Water might one day reach the floor of an instrument's mains bay. Design the support that keeps the power supply out of it.

- The supply is 215 mm long, 30 mm wide and 115 mm high, and weighs 0.66 kg. Its underside has two M4 threads, 150 mm apart on the long centreline, 6 mm deep.
- Its underside must be at least 35 mm above the base.
- The base is a flat sheet with two 4.5 mm holes, 212 mm apart on the same centreline. Their screws come from below, since the supply overhangs them.
- The supply is mounted before the stand goes into the machine.
- Dry in normal use, indoors; 400 a year.

The load is small: 6.5 N shared by two screws. A folded bridge does the job in one piece, so I use 2 mm aluminium 5052, which folds well and doesn't rust if the floor gets wet.

The top is 40 mm above the base. Its legs stand just outside the supply's screws, 16 mm from each, so the bending is about 3.3 × 16 = 53 N·mm. On a strip 40 mm wide that is 2 MPa.

The feet turn outwards to reach the holes 212 mm apart. They carry clinch nuts, because nobody can hold a nut under the supply's overhang. The top has plain 4.5 mm holes, and its screws go up from below while the stand is still on the workbench. Laser and brake suit the volume; there are four folds and no tooling.

The part in build123d (millimetres):

```python
"""Supply stand. Keeps the supply above any water on the base.

Drawn at its place in the machine: the base's top is at z = 14, and the stand's middle at x = 180, y = 1045.
"""

from collections import namedtuple
from build123d import *

CHASSIS_T = 2
PANEL_T = 1.5
COVER_T = 1
HOOD_T = 4
ARM_T = 2.5
BOARD_T = 1.6
WIDTH = 1090
BASE_Z = 12
BASE_TOP = 14
WAIST_INSET = 15
REAR_X = 1.5
LEFT_OUT = 30
LEFT_IN = 32
RIGHT_IN = 955
BROW = (565, 285)
PLINTH_X = 549
PLINTH_LEAN = 13.5
DOCK_PIN_Y = -23
HINGE = (164, 437)
HOOD_LEAN = 18
LEAF_T = 1.5
STRUT_Y = 43
STRUT_FOOT = (180, 258)
STRUT_ARM = 54
BAR_UP = 17
BAR_BACK = LEAF_T + HOOD_T
BAR_SIDE = 20
BAR_HOLES = [(75 + 140 * k, BAR_UP) for k in range(7)]
PITCH, STATIONS = 56, 13
STATION_Y = [70 + PITCH * k for k in range(STATIONS)]
EXIT_Y = STATION_Y[0]
LOAD_Y = STATION_Y[-1]
REAR_ROW = 268
FRONT_ROW = 438
STEP_Z = 192
DECK_Z = 215
LEDGE_Z = 248
SHELF_Z = 291
TUB_REAR = 171
TUB_FRONT = 535
DIVIDER_Y = 713
TROUGH_LONG = 133
TROUGH_WALL = 2
ROOT_R = TROUGH_WALL / 2
VALVE_Y = 300
FEED_Z = 98
FAN_AT = (260, 240)
OVEN_Y = (DIVIDER_Y + CHASSIS_T, LOAD_Y + 24)
FAN_HOLES = [(x, y) for x in (-35.75, 35.75) for y in (-35.75, 35.75)]
BOARD_AT = (330, 965, 110)
BOARD_HOLES = [(x, y) for x in (5, 80, 155) for y in (5, 95)]
SENSOR_HOLES = [(0, -4), (0, 4)]
LUG_T = 1
CLIP_T = 2.4
SUPPLY_AT, STAND_HALF, HEATER_AT = (180, 1045, BASE_TOP + 40), 90, (TUB_REAR - CHASSIS_T, LOAD_Y - 1, 124)
DRAWER_HALF = 38
CARRIER_HALF = TROUGH_LONG / 2 + ROOT_R + CHASSIS_T
FRONT_BACK = FRONT_ROW + CARRIER_HALF
FRONT_HOLES = [(y, z) for y in (-10, 10) for z in (132, 156)]
SLIDE_X, SLIDE_Z, SLIDE_LONG, SLIDE_T = 398, 163, 400, 9.5
SLIDE_FIXED, SLIDE_MOVING, SLIDE_WEB = (-40, 30, 95), (-5, 80), 1.5
TOWER_X = 414
TOWER_Y = (126, 182)
BRIDGE_Y = (184, 254)
BEAM_Z = (304, 319)
BRIDGE_MID = 219
X_RAIL = 60
Y_RAIL = 199
LIFT_Z = 282
SADDLE_T = 13
LIFT_T = 27
TRAVEL = {"X": (-13, 680), "Y": (-148, 26), "Z": (0, 145)}
RAIL_HOLES = {"X": (-27.5, 147.5, 347.5, 522.5, 697.5), "Y": (-161, -61, 39), "Z": (-15, 10, 135, 160)}
BLOCK_LONG, BLOCK_HIGH, BLOCK_HOLES = 45.4, 13, [(x, y) for x in (-10, 10) for y in (-10, 10)]  # MGN12H
ARM_BACK = TOWER_Y[1] - CHASSIS_T - BLOCK_HIGH - LIFT_T
MOTOR_HOLES = [(x, y) for x in (-15.5, 15.5) for y in (-15.5, 15.5)]  # NEMA 17
BELT_OFF = 18
BELT_UP = 16
BELT_R = 10
CLAMP_HOLES = [(-17, 9), (17, 9)]
WHEELS = {"X": (-102, 720), "Y": (-202, 80)}  # pulley and idler, from the block
LEAD_AT = (TOWER_X - 21, 153, 463)
ROLLER_AT = (540, BRIDGE_MID, LEDGE_Z + 8)
CHAIN_R = 25
CHAIN_WALL = 1.5
CHAIN_HOLES = [(0, -6), (0, 6)]
X_ANCHOR = (143, 600, 362)
Y_ANCHOR = (383, 248, 365)
POST_Y = 230
X, Y, Z = Vector(1, 0, 0), Vector(0, 1, 0), Vector(0, 0, 1)
CUT = Mode.SUBTRACT
VIEWS = {"x": (Plane.YZ, X), "y": (Plane.XZ, Y), "z": (Plane.XY, Z)}


def at(origin, z_dir=Z, x_dir=None):
    return Plane(origin, x_dir=x_dir, z_dir=z_dir).location


def on(place, *point):
    return (place * Pos(*point)).position


def side(corner, y):
    return Vector(corner[0], y, corner[1])


plinth_face = Location((PLINTH_X, 0, BASE_Z), (0, PLINTH_LEAN, 0))
hood_wall = Location(side(HINGE, 0), (0, HOOD_LEAN, 0))
roof = Location((0, 0, 468), (0, 12, 0))
strut_head, strut_foot = on(hood_wall, STRUT_ARM, STRUT_Y, BAR_UP), side(STRUT_FOOT, STRUT_Y)
guides = {"X": at((X_RAIL, BRIDGE_MID, SHELF_Z), Z, Y), "Y": at((TOWER_X, Y_RAIL, BEAM_Z[1]), Z, X),
          "Z": at((TOWER_X, TOWER_Y[1] - CHASSIS_T, LIFT_Z), -Y, Z)}
rail_ends = {a: (low - BLOCK_LONG / 2, high + BLOCK_LONG / 2) for a, (low, high) in TRAVEL.items()}
pulleys, idlers = ([guides[a] * Pos(WHEELS[a][k], BELT_OFF + BELT_R, BELT_UP) for a in "XY"] for k in (0, 1))
pulleys[1] *= Rot(180, 0, 0)
motors = [*(place * Pos(0, 0, -18) for place in pulleys), at(LEAD_AT, -Z, X)]
clamps = [guides[a] * Pos(0, BELT_OFF, BLOCK_HIGH) for a in "XY"]
lead_nut = Pos(*LEAD_AT[:2], LIFT_Z - 15)
slides = [at((SLIDE_X, EXIT_Y - DRAWER_HALF, SLIDE_Z), Y, X), at((SLIDE_X, LOAD_Y + DRAWER_HALF, SLIDE_Z), -Y, X)]
sensors = [guides["X"] * Pos(rail_ends["X"][0] - 5, 14), guides["Y"] * Pos(rail_ends["Y"][0] - 5, 14),
           guides["Z"] * Pos(rail_ends["Z"][1] + 5, 14), *(place * Pos(-SLIDE_LONG / 2 - 5, 0) for place in slides)]
board = at(BOARD_AT, Y, -X)
chain_ends = [at(X_ANCHOR, Z, -Y), at((X_ANCHOR[0], POST_Y + 5, X_ANCHOR[2] + 2 * CHAIN_R), Z, -Y),
              at(Y_ANCHOR, -Y, -X), at((TOWER_X + 30, Y_ANCHOR[1] - 2 * CHAIN_R, Y_ANCHOR[2]), -Y, -X)]
clips = [at((300, 235, BEAM_Z[1]), Z, X), at((120, 205, BEAM_Z[1]), Z, -X), at((135, 925, X_ANCHOR[2]), Z, -Y),
         at((30, LEFT_OUT, 149), -Y, X)]
EARTHED = [("right_wall", Y, (45, RIGHT_IN, 50), CHASSIS_T), ("rear_panel", X, (REAR_X, 1050, 50), PANEL_T),
           ("right_panel", -Y, (40, WIDTH - WAIST_INSET, 50), PANEL_T)]
Row = namedtuple("Row", "kind through into way spots grip", defaults=[None])
CLEARANCE, THREAD_PITCH = {3: 3.4, 3.5: 4.5, 4: 4.5, 5: 5.5}, {3: 0.5, 4: 0.7, 5: 0.8, 6: 1}
PILOT, CLINCH_HOLE, COUNTERSINK = 2.8, {3: 4.2, 4: 5.4, 6: 8.7}, 2.3


def row(kind, through, into, place, spots, high, grip=None):
    """Screws that go down a place's z, with their heads at that height."""
    return Row(kind, through, into, -Plane(place).z_dir, [on(place, x, y, high) for x, y in spots], grip)


SCREWS = {
    "dock": Row("Sunk screw M4x20", ["dock_plate", "base", "left_wall"], None, Z, [(x, 43, 0) for x in (60, 270, 480)], 16),
    "right wall": Row("Screw M4x6", ["base"], "right_wall", Z, [(x, 968, BASE_Z) for x in (80, 270, 460)], 4),
    "dock pin": Row("Cap screw M6x25", [], "dock_plate", -X, [(488, DOCK_PIN_Y, BASE_Z / 2)]),
    **{f"earth {piece}": Row("Screw M4x8", [piece], None, way, [spot], t + LUG_T) for piece, way, spot, t in EARTHED},
    "supply": row("Screw M4x6", ["supply_stand"], None, at(SUPPLY_AT, -Z, X), [(-75, 0), (75, 0)], CHASSIS_T),
    "stand": Row("Screw M4x6", ["base"], "supply_stand", Z,
                 [(SUPPLY_AT[0] + way * (STAND_HALF + 16), SUPPLY_AT[1], BASE_Z) for way in (-1, 1)], 4),
    "board": row("Screw M3x6", [], None, board, BOARD_HOLES, BOARD_T),
    "oven": Row("Screw M4x6", ["oven_well"], "divider", -Y,
                [(REAR_ROW + way * (TROUGH_LONG / 2 + 11), OVEN_Y[0] + PANEL_T, z) for way in (-1, 1) for z in (146, 172)], 3.5),
    "heater": row("Screw M4x6", [], "tub", at(HEATER_AT, -X, Y), [(-37, 0), (37, 0)], 2, 4),
    "deck front": Row("Screw M4x6", ["tub"], "deck", -X, [(TUB_FRONT + 2, y, DECK_Z - 13) for y in (810, 930)], 4),
    "deck rear": Row("Screw M4x6", ["tub"], "deck", X, [(TUB_REAR - 2, y, STEP_Z - 16) for y in (810, 930)], 4),
    "blank cover": Row("Screw M3x6", ["blank_cover"], "shelf", -Z, [(88, y, SHELF_Z + COVER_T) for y in (800, 930)], 3),
    "beam": row("Cap screw M3x18", ["bridge_beam"], None, guides["X"], BLOCK_HOLES, BLOCK_HIGH + 15),
    "saddle": row("Cap screw M3x16", ["saddle"], None, guides["Y"], BLOCK_HOLES[::2], BLOCK_HIGH + SADDLE_T),
    "chain driver": row("Cap screw M3x18", ["chain_driver", "saddle"], None, guides["Y"], BLOCK_HOLES[1::2], BLOCK_HIGH + SADDLE_T + CHASSIS_T),
    "chain post": row("Screw M4x10", ["chain_post"], "bridge_beam", Pos(108, POST_Y, BEAM_Z[1]), [(0, -8), (0, 8)], CHASSIS_T),
    "chain anchor": row("Screw M4x10", ["chain_anchor"], "bridge_beam", Pos(*Y_ANCHOR[:2], BEAM_Z[1]), [(-14, -15), (2, -15)], CHASSIS_T),
    **{f"chain end {k}": row("Screw M3x6", [], piece, place, CHAIN_HOLES, CHAIN_WALL, CHAIN_WALL + CHASSIS_T)
       for k, (piece, place) in enumerate(zip(("hinge_beam", "chain_post", "chain_anchor", "chain_driver"), chain_ends), 1)},
    "lift block": row("Cap screw M3x30", ["lift_block"], None, guides["Z"], BLOCK_HOLES, BLOCK_HIGH + LIFT_T),
    "lead nut": Row("Screw M3x10", [], "lift_block", Z, [on(lead_nut, 0, y, -3.5) for y in (-8, 8)]),
    "hook": Row("Screw M3x8", ["hook_arm"], "lift_block", Y, [(TOWER_X + x, ARM_BACK - ARM_T, LIFT_Z) for x in (-11, -31)]),
    "tower": Row("Screw M4x12", ["tower_plate"], "saddle", Y, [(TOWER_X + x, TOWER_Y[1] - 2, BEAM_Z[1] + 19) for x in (-19, 19)]),
    "tower cover": Row("Screw M3x6", ["tower_cover"], "tower_plate", Y,
                       [(TOWER_X + x, TOWER_Y[0], z) for x, z in ((-16, 251), (16, 251), (27, 490))], 3),
    "motor bracket": Row("Screw M4x12", [], "bridge_beam", -Z, [(170, y, BEAM_Z[1] + 2) for y in (217, 241)]),
    "leg": Row("Screw M4x25", ["leg"], "bridge_beam", -X, [(549, BRIDGE_MID + y, 311.5) for y in (-18, 18)]),
    "end block": Row("Screw M4x25", ["leg"], "end_block", -X, [(549, BRIDGE_MID + y, 338) for y in (-18, 18)]),
    "roller": Row("Screw M5x16", [], "leg", X, [ROLLER_AT]),
    "bridge cover": Row("Screw M3x6", ["bridge_cover"], "bridge_beam", -Y, [(x, BRIDGE_Y[1] + 1, 311.5) for x in (200, 360, 520)]),
    "cover end": Row("Screw M3x8", ["bridge_cover"], "end_block", Y, [(528, BRIDGE_Y[0], 353)]),
    "bridge strip": Row("Screw M3x6", ["bridge_strip"], "bridge_beam", Y, [(x, BRIDGE_Y[0] - 1, 313) for x in (180, 528)]),
    "anchor clip": row("Screw M4x10", [], "bridge_beam", clips[0], [(0, 0)], CLIP_T),
    "bridge clip": row("Screw M4x10", [], "bridge_beam", clips[1], [(0, 0)], CLIP_T),
    "beam clip": row("Screw M4x8", [], "hinge_beam", clips[2], [(0, 0)], CLIP_T, CLIP_T + CHASSIS_T),
    "link clip": row("Screw M4x8", ["left_wall"], None, clips[3], [(0, 0)], CLIP_T, CLIP_T + CHASSIS_T),
    "valve": Row("Screw M4x6", ["rear_panel"], None, X, [(REAR_X, VALVE_Y + y, FEED_Z) for y in (-22.5, 22.5)]),
    "fan": Row("Screw M4x35", ["rear_panel"], None, X, [(REAR_X - 2, FAN_AT[0] + y, FAN_AT[1] + z) for y, z in FAN_HOLES], 28.5),
    **{f"rear {piece}": Row("Screw M4x6", ["rear_panel"], piece, X, [(REAR_X, y, z) for y in (90, 500, 900)], 3.5)
       for piece, z in (("base", 25), ("tub", 178), ("shelf", 303))},
    "roof": row("Screw M3x6", ["top_cover"], "hinge_beam", roof, [(148, y) for y in (60, 925)], 0, 3.5),
    "roof rear": Row("Screw M3x6", ["top_cover"], "rear_panel", X, [(0, y, 455) for y in (90, 500, 900)], 3),
    "fascia": Row("Screw M3x6", ["tub"], "fascia", X, [(BROW[0] - 2, y, 267) for y in (130, 180, 430, 680, 930)], 3.5),
    **{f"plinth {piece}": Row(kind, ["plinth"], piece, -Plane(plinth_face).x_dir, [on(plinth_face, 0, y, up) for y in (150, 650, 900)], grip)
       for piece, kind, up, grip in (("base", "Screw M4x6", 14, 3.5), ("fascia", "Screw M3x6", 101, 3))},
    "console floor": Row("Screw M3x6", ["plinth"], "console_floor", -Plane(plinth_face).x_dir, [on(plinth_face, 0, y, 101) for y in (975, 1055)], 3),
    "cap": Row("Tapping screw 3.5x13", ["left_wall"], "cheek_cap", -Y, [(25, LEFT_IN, 445), (120, LEFT_IN, 418)]),
    "nose": Row("Tapping screw 3.5x13", ["left_wall"], "cheek_nose", -Y, [(550, LEFT_IN, 195), (595, LEFT_IN, 215)]),
    "console": Row("Screw M4x10", ["right_wall", "console"], None, Y,
                   [(x, RIGHT_IN, z) for x, z in ((80, 415), (260, 368), (380, 319), (490, 274))], 5.8),
    "left panel": Row("Screw M4x6", ["left_panel"], "base", Y, [(x, WAIST_INSET, 24) for x in (66, 483)], 3.5),
    "right panel": Row("Screw M4x6", ["right_panel"], "base", -Y, [(x, WIDTH - WAIST_INSET, 24) for x in (66, 483)], 3.5),
    **{f"{hand} rear": Row("Screw M3x6", [f"{hand}_panel"], "rear_panel", X, [(0, y, z) for z in (190, 410)], 3)
       for hand, y in (("left", 13), ("right", WIDTH - 13))},
    "hinge": Row("Screw M4x6", ["fixed_leaf"], "hinge_beam", -X, [(HINGE[0], 95 + 200 * k, HINGE[1] - 15) for k in range(5)], 3.5),
    "hood": Row("Screw M4x30", ["moving_leaf"], None, Plane(hood_wall).x_dir, [on(hood_wall, 0, *c) for c in BAR_HOLES], BAR_BACK + BAR_SIDE),
    "strut foot": Row("Screw M4x25", ["left_wall"], "strut_boss", -Y, [strut_foot + Y * 4.4]),
    "strut head": Row("Screw M4x20", [], "hood_bracket", Y, [strut_head - Y * 4.2]),
}
for k, (a, bed, mount) in enumerate(zip("XYZ", ("shelf", "bridge_beam", "tower_plate"), ("shelf", "motor_bracket", "tower_plate"))):
    holes, ends = [(x, 0) for x in RAIL_HOLES[a]], [(rail_ends[a][0] - 4.25, -10), (rail_ends[a][1] + 4.25, -10)]
    thin = a != "Y"
    joined = ([bed], None) if thin else ([], bed)
    SCREWS[f"{a} rail"] = row(f"Cap screw M3x{8 if thin else 10}", [], bed, guides[a], holes, 3.5, thin * 5.5)
    SCREWS[f"{a} stops"] = row("Cap screw M5x8", *joined, guides[a], ends, 0, thin * CHASSIS_T)
    SCREWS[f"{a} sensor"] = row("Screw M3x14", *joined, sensors[k], SENSOR_HOLES, 8, thin * 10)
    SCREWS[f"{a} motor"] = row("Screw M3x6", [mount], None, motors[k], MOTOR_HOLES, CHASSIS_T)
for a, place, piece in zip("XY", clamps, ("bridge_beam", "saddle")):
    SCREWS[f"{a} clamp"] = Row("Screw M3x10", [], piece, -Plane(place).y_dir, [on(place, x, 5, z) for x, z in CLAMP_HOLES])
for k, (name, y, wall) in enumerate((("exit", EXIT_Y, "left_wall"), ("load", LOAD_Y, "deck"))):
    SCREWS[f"{name} slide"] = row("Screw M3x6", [], wall, slides[k], [(x, 0) for x in SLIDE_FIXED], SLIDE_WEB, SLIDE_WEB + CHASSIS_T)
    SCREWS[f"{name} carrier"] = row("Screw M3x6", [f"{name}_carrier"], None, slides[k], [(x, 0) for x in SLIDE_MOVING], SLIDE_T + CHASSIS_T)
    SCREWS[f"{name} sensor"] = row("Screw M3x14", [wall], None, sensors[3 + k], SENSOR_HOLES, 8, 10)
    SCREWS[f"{name} front"] = Row("Sunk screw M3x6", [f"{name}_carrier"], f"{name}_front", X,
                                  [(FRONT_BACK - CHASSIS_T, y + v, z) for v, z in FRONT_HOLES], 3.5)


def outline(corners):
    with BuildSketch(mode=Mode.PRIVATE) as sketch:
        Polygon(*[c[:2] for c in corners], align=None)
        for c in corners:
            if len(c) > 2:
                fillet(sketch.vertices().sort_by_distance((*c[:2], 0))[0], c[2])
    return sketch.face()


def beside(corners, by):
    """The corners of a line to the left of the given one, by one distance or by one for each edge."""
    points = [complex(*c[:2]) for c in corners]
    ways = [(b - a) / abs(b - a) for a, b in zip(points, points[1:])]
    by = by if isinstance(by, list) else [by] * len(ways)
    mitres = [(s * b - t * a) / (b / a).imag for a, b, s, t in zip(ways, ways[1:], by, by[1:])]
    moved = [p + m for p, m in zip(points, [1j * ways[0] * by[0], *mitres, 1j * ways[-1] * by[-1]])]
    return [(p.real, p.imag) for p in moved]


def folded(corners, t):
    """The section of a sheet to the left of the corners; inside radii are t unless given."""
    near, far = list(corners), beside(corners, t)
    for k in range(1, len(corners) - 1):
        a, b, c = (complex(*p[:2]) for p in corners[k - 1:k + 2])
        r, left = (*corners[k], t)[2], ((c - b) / (b - a)).imag > 0
        near[k], far[k] = (*near[k][:2], r + t * left), (*far[k], r + t * (not left))
    return near + far[::-1]


def prism(view, corners, start, end, mode=Mode.ADD, place=Location()):
    plane, way = VIEWS[view]
    extrude(place * Pos(way * start) * plane.location * outline(corners), end - start, on(place, *way) - place.position, mode=mode)


def turned(profile, mode=Mode.ADD):
    return revolve(Plane.XZ * outline(profile), Axis.Z, mode=mode)


def oblong(us, vs):
    return [(us[0], vs[0]), (us[1], vs[0]), (us[1], vs[1]), (us[0], vs[1])]


def screw_size(kind):
    return [float(v) for v in kind.split()[-1].lstrip("M").split("x")]


def screw_holes(piece):
    """The clearance, pilot and tapped holes that the screws ask of this piece."""
    for kind, through, into, way, spots, grip in SCREWS.values():
        d, long = screw_size(kind)
        if kind.startswith("Sunk") and piece == through[0]:
            rim, bore = COUNTERSINK * d / 2, CLEARANCE[d] / 2
            profile = [(0, 0), (rim, 0), (bore, rim - bore), (bore, long), (0, long)]
        elif piece in through:
            profile = oblong((0, CLEARANCE[d] / 2), (0, long))
        elif piece == into and grip:
            profile = oblong((0, CLINCH_HOLE[d] / 2), (0, long))
        elif piece == into and d in THREAD_PITCH:
            core, deep = (d - THREAD_PITCH[d]) / 2, long + 1.5
            profile = [(0, 0), (d / 2, 0), (d / 2, deep), (core, deep), (core, deep + 2), (0, deep + 2 + 0.6 * core)]
        elif piece == into:
            profile = [(0, 0), (PILOT / 2, 0), (PILOT / 2, long + 1), (0, long + 1 + 0.3 * PILOT)]
        else:
            continue
        hole = turned(profile, Mode.PRIVATE)
        with Locations(*[at(spot, way) for spot in spots]):
            add(hole, mode=CUT)


x, y, z = SUPPLY_AT
half = [(STAND_HALF, z - CHASSIS_T), (STAND_HALF, BASE_TOP), (STAND_HALF + 26, BASE_TOP)]
with BuildPart() as piece:
    prism("y", folded([*[(-u, v) for u, v in half[::-1]], *half], CHASSIS_T), -20, 20, place=Pos(x, y))
    screw_holes("supply_stand")

result = piece.part
```
